Two parallel beams of a gantry are held apart by a cross tie near each end, and this is the end piece of such a tie. The tie is a tube 60 mm wide and 140 mm high with a 3 mm wall. Each beam has a flat, threaded pad facing it, and the tie must be removable and adjustable in length by shims, since the beams are set parallel first. Measured from the tie's axis, the beam's end is 65 mm outward and a gear rack ends 90 mm inward. If the carriage runs into the stops on the tie, one end piece sees about 4.5 kN along the beam and 0.8 kN m of twist about the tie's axis. Annual need is 80, four a machine.

Twist governs, so the screws stand well out from the axis. Four M10 screws at ±45 and ±58 mm lie 73 mm from the axis. Twist gives each 800 / (4 × 0.073) = 2.7 kN, and with its share of the 4.5 kN the worst one carries about 3.7 kN, held by friction under the clamped screws.

At ±45 mm the screws stand beside the tube, and their 16 mm heads leave 7 mm to its wall for the weld. The plate is 116 mm wide, which stays 7 mm inside the beam's end, and 160 mm high, which leaves 10 mm above and below the tube for the seam.

It is laser-cut from 8 mm S235 and welded on. The holes are 12 mm, so the screws still enter when the beams have been set parallel. A 48 x 128 mm window inside the tube's outline takes out metal that does no work.

The model, in build123d:

```python
"""Tie flange."""

from build123d import *

def grid(xs, ys):
    return [(x, y) for x in xs for y in ys]


def corners(x, y):
    return grid((-x, x), (-y, y))


CLEAR = {5: 5.5, 6: 6.6, 8: 9, 10: 11, 12: 13.5, 20: 22}  # ISO 273 clearance holes
TIE_TUBE = (60, 140, 3)
TIE_PLATE = (116, 160)
TIE_FLANGE_T = 8
TIE_SCREWS = corners(45, 58)


def outline(points, radius=0):
    with BuildSketch() as shape:
        with BuildLine():
            Polyline(*points, close=True)
        make_face()
        if radius:
            fillet(shape.vertices(), radius)
    face = shape.sketch.face()
    return Sketch([face if face.normal_at().Z > 0 else -face])


def span(x0, x1, y0, y1, radius=0):
    return outline([(x0, y0), (x1, y0), (x1, y1), (x0, y1)], radius)


def oblong(w, h, radius=0):
    return span(-w / 2, w / 2, -h / 2, h / 2, radius)


def holes(d, places):
    with Locations(*places):
        Hole(d / 2)


def window(sketch, places=((0, 0),)):
    for place in places:
        at = place if isinstance(place, Location) else Pos(*place)
        extrude(at * sketch, amount=50, both=True, mode=Mode.SUBTRACT)


t = TIE_FLANGE_T
hole = CLEAR[10] + 1

with BuildPart() as plate:
    extrude(oblong(*TIE_PLATE, 6), amount=t)
    window(oblong(TIE_TUBE[0] - 12, TIE_TUBE[1] - 12, 8))
    holes(hole, TIE_SCREWS)

result = plate.part
```
